In the frame of a robot's gripper, five of these members join two parallel 50 mm square beams whose inner faces are 470 mm apart. Plates are welded across the tops of some and under others, level with the beams' faces, and the plate by which the robot carries the gripper rests on two of them. Gripper and goods weigh 250 kg; the goods hang off-centre, so the common centre of gravity can lie 210 mm outside the nearer of those two, which stand 260 mm apart. That one then carries 1.8 times the weight, 4.4 kN, and about twice as much in motion; one other is twisted by a 990 N cylinder pulling 60 mm below its middle. Weight counts against the goods, and the shop needs 1,500 a year.

Plates have to lie flat across tubes and beams, above and below, so the height must be the beams' 50 mm. I keep the section square, because a closed box also resists the cylinder's twist of 990 × 0.06 = 59 N m.

That leaves the wall. At 2.5 mm, W is about 6,900 mm³, and 8.8 kN at mid-span gives 8,800 × 470 / 4 = 1,034 N m, or 150 MPa for the tube alone, against a yield of 235 MPa. The plate welded on top shares that load, but the life of the welds is to be tested. A heavier wall would take weight from the goods: the five tubes already come to about 8.6 kg.

The piece is S235 tube, sawn square to 470 mm. Its ends are closed by the beams once it is welded in, so it needs no caps.

CAD program (CadQuery, mm):

```python
"""Cross tube."""

import cadquery as cq

BEAM = 50
BEAM_Y = 260
WALL = 2.5
LENGTH = 2 * BEAM_Y - BEAM
CORNER = 1.5 * WALL


def make_tube(w, h, wall, length, corner):
    """Along x from 0; w lies along y and h along z."""
    outside = cq.Workplane("YZ").rect(w, h).extrude(length).edges("|X").fillet(corner)
    bore = (
        cq.Workplane("YZ")
        .rect(w - 2 * wall, h - 2 * wall)
        .extrude(length)
        .edges("|X")
        .fillet(corner - wall)
    )
    return outside.cut(bore)


result = make_tube(BEAM, BEAM, WALL, LENGTH, CORNER)
```
